Requirements for the two one-way water valves of a boat toilet's hand pump, which sit between a valve chest and its cover. Datum: centre of the joint, x across, y up.
- Joint faces: 58 x 79 mm, flat, 1.7 mm apart when clamped by six 4.8 mm screws at x ±23.5, y 0 and ±33. The joint must not leak at 1 bar.
- Delivery port: 13 mm, at y 18, in the chest's face; flow toward the cover, into a pocket 29 mm square with 2 mm corner radii.
- Inlet port: 15 mm, at y −18, in the cover's face; flow toward the chest, into an opening 29 mm square with 2 mm corner radii.
- A button with a 5 mm neck, 1.7 mm long, snaps into the inlet valve's centre.
- Both must shut at rest and open under a slight pressure difference, thousands of times, in sea water.
- 10,000 a year.

One sheet of neoprene can be both valves and the gasket, so nothing needs aligning but the six screw holes. It is 2 mm thick; the 1.7 mm gap squeezes it by 15 %. Neoprene stands sea water and repeated bending.

Each flap is a 22 mm square, cut free on three sides and hanging from its top edge. The spring of the bent rubber brings it back to its port; its weight in water, a few thousandths of a newton, adds next to nothing. It overlaps the 13 mm port by 4.5 mm and the 15 mm port by 3.5 mm. The slots round it are 3.2 mm wide, which a steel-rule die cuts cleanly, and they stay inside the 29 mm openings, but for their square lower corners, which run 0.4 mm under the clamped rim where the openings are rounded. That is too little to harm the seal. Almost 7 mm of rubber remains between slot and screw hole, and 10.8 mm between the two valves.

The hole for the button is 4.6 mm, so the rubber grips the 5 mm neck. The whole outline is die-cut in one stroke and needs no mould.

CAD program (CadQuery, mm):

```python
"""Double flap."""

import cadquery as cq

SHEET = 2
BARREL_D = 58
TOP_Z = 283
CHEST_Z = 204
CHEST_H = TOP_Z - CHEST_Z
COVER_SCREWS = [(x, z) for x in (-23.5, 23.5) for z in (-33, 0, 33)]
VALVE_Y = 18
VALVE_W = 22
STEM_D = 5

plate = cq.Workplane("XY").rect(BARREL_D, CHEST_H).extrude(SHEET).edges("|Z").fillet(2)

# each flap hangs from its top edge
windows = (
    cq.Workplane("XY")
    .pushPoints([(0, VALVE_Y - 3.2 / 2), (0, -VALVE_Y - 3.2 / 2)])
    .rect(VALVE_W + 6.4, VALVE_W + 3.2)
    .extrude(SHEET)
)
flaps = (
    cq.Workplane("XY")
    .pushPoints([(0, VALVE_Y), (0, -VALVE_Y)])
    .rect(VALVE_W, VALVE_W)
    .extrude(SHEET)
)

result = (
    plate.cut(windows.cut(flaps))
    .pushPoints(COVER_SCREWS)
    .circle(2.4)
    .cutBlind(SHEET)
    .pushPoints([(0, -VALVE_Y)])
    .circle(STEM_D / 2 - 0.2)
    .cutBlind(SHEET)
)
```
